- Body and mounting flange of a washdown servo motor. Datum: flange face and shaft axis; lengths run backward.
- Machine: pilot 95 j6, 3 high; four M8 cap screws with 13 mm heads on a 115 circle, at 45° to the sides.
- Front bearing 52 x 15, from 10.5 to 25.5, with a 2 mm bore circlip ahead of it and a shaft seal 52 x 7 from 0. It carries 1,060 N sideways.
- Stator 98.08 across, from 40 to 164, shrunk in. Its winding heads reach 10 further and are potted in place. Peak torque 37.5 N m, also when heat has eased the fit.
- End shield at 187.5: spigot 98.92 x 7 with O-ring, M4 screws at (±50, ±27.1), 3 mm dowel at (26.5, −49).
- Width at most 120.
- Hosed with caustic foam, IP67.
- Our pressure die needs thin, even walls.
- 3,000 a year.

The screws at (±50, ±27.1) need metal outside the round stator, so the body is a 106 mm barrel with four flats, 108 across. Its corners are about 12 mm thick beside a 4 mm wall. That is wrong for the pressure die, so it is A356 from a gravity die, then turned, drilled and coated.

Behind the 8.5 mm flange the barrel shrinks to 100 mm. The bolt heads reach in to 57.5 − 6.5 = 51 mm from the axis, so they clear this neck by 1 mm but would foul the full barrel.

Eight 3 mm ribs tie the bearing hub to the wall. The potting sets between them and holds the stator against 37.5 N m when the shrink fit has eased. A small relief at the stator's shoulder lets the stack sit flat.

The M4 and dowel holes are blind and lie outside the 99 mm sealed bore, so they open no way for water.

The part in CadQuery (millimetres):

```python
"""Housing."""

import math
import cadquery as cq

FRAME = 108
HALF = FRAME / 2
FLANGE_T, FLANGE_D, ROOT_R = 8.5, 140, 1.5
PILOT_D, PILOT_H = 95, 3
BOLT_CIRCLE, BOLT_HOLE = 115, 9
RECESS_MOUTH, RECESS_FLOOR = 67, 63
LEAD_IN = 0.5
EDGE_BREAK, BACK_DRAFT = 0.3, 0.2  # on the flange's cut edges; its back is cast so much thicker at the neck and thinner at the rim
LENGTH, HOUSING_END = 220.5, 187.5
FLAT_W, FLAT_DRAFT, EDGE_R = 62, 2, 2
BARREL_R, NECK_R, NECK_END, RAMP = 53, 50, 33, 3
STOCK = 1
FRONT_BEARING, FRONT_BEARING_Z = (25, 52, 15), 10.5
FRONT_SEAT = FRONT_BEARING[1] + 0.01
FRONT_SHOULDER_Z = FRONT_BEARING_Z + FRONT_BEARING[2]
BORE_CLIP_T, BORE_GROOVE_D, BORE_GROOVE_W = 2, 55, 2.15  # DIN 472 for 52
BORE_GROOVE_Z = (FRONT_BEARING_Z - BORE_CLIP_T, FRONT_BEARING_Z - BORE_CLIP_T + BORE_GROOVE_W)
STACKS = 4
STACK_L = 31
CORE_Z = 40
CORE_L = STACKS * STACK_L
CORE_END = CORE_Z + CORE_L
STATOR_SEAT = 98
STATOR_BORE = 60
FLOOR_Z, HUB_R, HUB_END, HUB_HOLE, ROOM_R = 3, 29, 28.5, 45, 46.3
RELIEF_W, RELIEF_DEPTH = 1.1, 0.3  # at the stator's shoulder
RIBS, RIB_T, RIB_TOP, CAST_R, CORE_DRAFT, BORE_DRAFT = 8, 3, 22, 1.6, 2, 0.7
SPIGOT_BORE = 99
LUG_SCREW = (50, 27.1)
DOWEL = (26.5, -49)
DOWEL_D = 3
DOWEL_SEAT = 6
DOWEL_FIT = 0.02
DOWEL_HOLE_L = DOWEL_SEAT + 1
PITCH = {2.5: 0.45, 3: 0.5, 4: 0.7, 8: 1.25}
LUG_TAP = (4, 9.5, 12)


def tan(degrees):
    return math.tan(math.radians(degrees))


def polar(r, degrees):
    return r * math.cos(math.radians(degrees)), r * math.sin(math.radians(degrees))


def corners(x, y):
    return [(x, y), (-x, y), (-x, -y), (x, -y)]


LUG_HOLES = corners(*LUG_SCREW)
BOLT_HOLES = [polar(BOLT_CIRCLE / 2, 45 + 90 * k) for k in range(4)]


def turned(points):
    """A solid from a half section through (radius, z) corners, revolved about z; a third number rounds that corner."""
    outline = cq.Workplane("XZ").moveTo(*points[0][:2])
    for k, (x, z, *rounding) in enumerate(points[1:], 1):
        if not rounding:
            outline = outline.lineTo(x, z)
            continue
        radius, corner = rounding[0], cq.Vector(x, z, 0)
        before = (cq.Vector(*points[k - 1][:2], 0) - corner).normalized()
        after = (cq.Vector(*points[(k + 1) % len(points)][:2], 0) - corner).normalized()
        half_angle = before.getAngle(after) / 2
        start = corner + before * (radius / math.tan(half_angle))
        middle = corner + (before + after).normalized() * (radius / math.sin(half_angle) - radius)
        end = corner + after * (radius / math.tan(half_angle))
        outline = outline.lineTo(start.x, start.y).threePointArc((middle.x, middle.y), (end.x, end.y))
    return outline.close().revolve(360, (0, 0, 0), (0, 1, 0))


def ring(bore, outside, start, end):
    return turned([(bore / 2, start), (outside / 2, start), (outside / 2, end), (bore / 2, end)])


def tapped_hole(d, tapped, drilled):
    """A blind tapped hole that runs down from z = 0, with its chamfer and the drill's point."""
    core = (d - PITCH[d]) / 2
    return turned([(0, -drilled - core * tan(20)), (core, -drilled), (core, -tapped), (d / 2, -tapped), (d / 2, -0.2), (d / 2 + 1.2, 1), (0, 1)])


def dowel_hole(d, depth):
    return turned([(0, -depth - d / 2 * tan(20)), (d / 2, -depth), (d / 2, -0.3), (d / 2 + 1.3, 1), (0, 1)])


def body_section(barrel_r):
    """The body's outline: four flats with drafted flanks and rounded edges, on a barrel."""
    side, middle = FLAT_W / 2, FLAT_W / 2 + HALF * tan(FLAT_DRAFT)
    flats = [(HALF, -side), (HALF, side), (0, middle), (-HALF, side), (-HALF, -side), (0, -middle), (HALF, -side)]
    return (
        cq.Sketch()
        .circle(barrel_r)
        .polygon(flats)
        .polygon([(-y, x) for x, y in flats])
        .clean()
        .vertices()
        .fillet(EDGE_R)
        .reset()
    )


def pocket_section(inner_r, outer_r, rib_t, span, corner_r):
    """The rounded outline of one pocket between two ribs that stand span degrees apart."""
    inner, outer = (math.degrees(math.asin(rib_t / 2 / r)) for r in (inner_r, outer_r))
    outline = (
        cq.Workplane()
        .moveTo(*polar(inner_r, inner))
        .lineTo(*polar(outer_r, outer))
        .threePointArc(polar(outer_r, span / 2), polar(outer_r, span - outer))
        .lineTo(*polar(inner_r, span - inner))
        .threePointArc(polar(inner_r, span / 2), polar(inner_r, inner))
        .close()
    )
    return cq.Sketch().face(outline.val()).vertices().fillet(corner_r).reset()


def pockets(z, inner_r, outer_r, ribs, depth):
    """Drafted, rounded pockets between ribs that run from a hub to a wall; they reach from z down by depth."""
    span, draft = 360 / ribs, depth * tan(CORE_DRAFT)
    mouth = pocket_section(inner_r, outer_r, RIB_T, span, 2 * CAST_R)
    floor = pocket_section(inner_r + draft, outer_r - draft, RIB_T + 2 * draft, span, 2 * CAST_R - draft)
    pocket = (
        cq.Workplane(origin=(0, 0, z - depth))
        .placeSketch(floor, mouth.moved(cq.Location(cq.Vector(0, 0, depth))))
        .loft(ruled=True)
        .faces("<Z")
        .edges()
        .fillet(CAST_R)
        .val()
    )
    cores = [pocket.rotate(cq.Vector(0, 0, 0), cq.Vector(0, 0, 1), span * k) for k in range(ribs)]
    return cq.Workplane(obj=cq.Compound.makeCompound(cores))


def housing_casting():
    bore_mouth = SPIGOT_BORE / 2 - 1.25 * STOCK
    bore_foot = bore_mouth - (HOUSING_END - CORE_Z) * tan(BORE_DRAFT)
    hub_foot, room_foot = HUB_R + (HUB_END - RIB_TOP) * tan(CORE_DRAFT), ROOM_R - (CORE_Z - RIB_TOP) * tan(1)
    seat_r, seat_floor, pilot_r = FRONT_SEAT / 2 - STOCK, FRONT_SHOULDER_Z - STOCK, PILOT_D / 2 + STOCK
    # pilot and flange, with a drafted back and a rounded root
    casting = turned([(0, -PILOT_H - STOCK), (pilot_r, -PILOT_H - STOCK), (pilot_r + 0.3, -STOCK, CAST_R), (FLANGE_D / 2 + STOCK, -STOCK), (FLANGE_D / 2 + STOCK, FLANGE_T - BACK_DRAFT),
                      (NECK_R, FLANGE_T + BACK_DRAFT, ROOT_R), (NECK_R, FLANGE_T + 2 * ROOT_R), (0, FLANGE_T + 2 * ROOT_R)])
    casting = casting.intersect(cq.Workplane().box(FRAME, FRAME, LENGTH))
    # neck for the bolt heads, ramp and barrel
    neck_section, barrel_section = body_section(NECK_R), body_section(BARREL_R)
    neck = cq.Workplane(origin=(0, 0, FLOOR_Z)).placeSketch(neck_section).extrude(NECK_END - FLOOR_Z)
    ramp = (
        cq.Workplane(origin=(0, 0, NECK_END))
        .placeSketch(neck_section, barrel_section.moved(cq.Location(cq.Vector(0, 0, RAMP))))
        .loft(ruled=True)
    )
    barrel = (
        cq.Workplane(origin=(0, 0, NECK_END + RAMP))
        .placeSketch(barrel_section)
        .extrude(HOUSING_END + STOCK - NECK_END - RAMP)
    )
    casting = casting.union(neck).union(ramp).union(barrel)
    # stator room, bearing hub and its ribs
    casting = casting.cut(turned([(0, HUB_END), (HUB_R, HUB_END, 1), (hub_foot, RIB_TOP, CAST_R), (room_foot, RIB_TOP, CAST_R), (ROOM_R, CORE_Z + STOCK),
                                  (bore_foot, CORE_Z + STOCK), (bore_mouth, HOUSING_END + STOCK), (0, HOUSING_END + STOCK)]))
    casting = casting.cut(pockets(RIB_TOP, hub_foot + CAST_R + 0.2, room_foot - CAST_R - 0.2, RIBS, RIB_TOP - FLOOR_Z))
    # cored recess and bearing seat
    return casting.cut(turned([(0, -PILOT_H - STOCK), (RECESS_MOUTH / 2 - STOCK, -PILOT_H - STOCK), (RECESS_FLOOR / 2 - STOCK, -STOCK, CAST_R), (seat_r, -STOCK), (seat_r - seat_floor * tan(CORE_DRAFT), seat_floor, CAST_R),
                               (HUB_HOLE / 2 - STOCK, seat_floor), (HUB_HOLE / 2 - 1.5 * STOCK, HUB_END), (0, HUB_END)]))


PILOT_PROFILE = [(PILOT_D / 2 - LEAD_IN, -PILOT_H), (PILOT_D / 2, LEAD_IN - PILOT_H), (PILOT_D / 2, 0), (FLANGE_D / 2 - EDGE_BREAK, 0), (FLANGE_D / 2, EDGE_BREAK), (FLANGE_D / 2, FLANGE_T + 1)]
FRONT_BORE_PROFILE = [(RECESS_MOUTH / 2, -PILOT_H), (RECESS_FLOOR / 2, 0), (FRONT_SEAT / 2 + 0.4, 0), (FRONT_SEAT / 2, 1), (FRONT_SEAT / 2, FRONT_SHOULDER_Z), (HUB_HOLE / 2, FRONT_SHOULDER_Z), (HUB_HOLE / 2, HUB_END + 1)]
STATOR_BORE_PROFILE = [(SPIGOT_BORE / 2 + LEAD_IN, HOUSING_END), (SPIGOT_BORE / 2, HOUSING_END - 1.4), (SPIGOT_BORE / 2, CORE_END + 4), (STATOR_SEAT / 2, CORE_END + 2), (STATOR_SEAT / 2, CORE_Z), (ROOM_R - 0.5, CORE_Z)]


def back_break_z(r):
    """Where an edge break begins below the flange's drafted back, at radius r."""
    return FLANGE_T + BACK_DRAFT - 2 * BACK_DRAFT * (r - NECK_R) / (FLANGE_D / 2 + STOCK - NECK_R) - EDGE_BREAK


HOLE_BREAK_Z, CORNER_BREAK_Z, BREAK_RUN_OUT = back_break_z(BOLT_CIRCLE / 2), back_break_z(FLANGE_D / 2), 1


def bolt_hole():
    """Through the flange, with both mouths broken."""
    r, end = BOLT_HOLE / 2, HOLE_BREAK_Z + BREAK_RUN_OUT
    return turned([(0, -BREAK_RUN_OUT), (r + EDGE_BREAK + BREAK_RUN_OUT, -BREAK_RUN_OUT), (r, EDGE_BREAK), (r, HOLE_BREAK_Z), (r + BREAK_RUN_OUT, end), (0, end)])


housing = housing_casting()
# flange face, pilot and corners, rear face
housing = housing.intersect(turned([(0, -PILOT_H), *PILOT_PROFILE, (FRAME, FLANGE_T + 1), (FRAME, HOUSING_END), (0, HOUSING_END)]))
# recess, seat of the seal and the front bearing, circlip groove
housing = housing.cut(turned([(0, -2 * PILOT_H), (RECESS_MOUTH / 2, -2 * PILOT_H), *FRONT_BORE_PROFILE, (0, HUB_END + 1)]))
housing = housing.cut(ring(HUB_HOLE, BORE_GROOVE_D, *BORE_GROOVE_Z))
# spigot bore and stator seat
housing = housing.cut(turned([(0, CORE_Z), *reversed(STATOR_BORE_PROFILE), (SPIGOT_BORE / 2 + LEAD_IN, LENGTH), (0, LENGTH)]))
housing = housing.cut(ring(STATOR_BORE, STATOR_SEAT + 2 * RELIEF_DEPTH, CORE_Z, CORE_Z + RELIEF_W))
for x, y in BOLT_HOLES:
    housing = housing.cut(bolt_hole().translate((x, y, 0)), clean=False)
# edge breaks along the four sides of the flange face and behind its corners
housing = (
    housing.edges("|X or |Y")
    .filter(lambda edge: abs(edge.Center().z) < 0.01 and edge.Length() > HALF)
    .chamfer(EDGE_BREAK)
)
housing = housing.cut(turned([(FLANGE_D / 2 + BREAK_RUN_OUT, CORNER_BREAK_Z - BREAK_RUN_OUT), (FLANGE_D / 2 + BREAK_RUN_OUT, CORNER_BREAK_Z + BREAK_RUN_OUT),
                              (FLANGE_D / 2 - BREAK_RUN_OUT, CORNER_BREAK_Z + BREAK_RUN_OUT)]), clean=False)
for x, y in LUG_HOLES:
    housing = housing.cut(tapped_hole(*LUG_TAP).translate((x, y, HOUSING_END)), clean=False)
housing = housing.cut(dowel_hole(DOWEL_D - DOWEL_FIT, DOWEL_HOLE_L).translate((*DOWEL, HOUSING_END)), clean=False)

result = housing
```
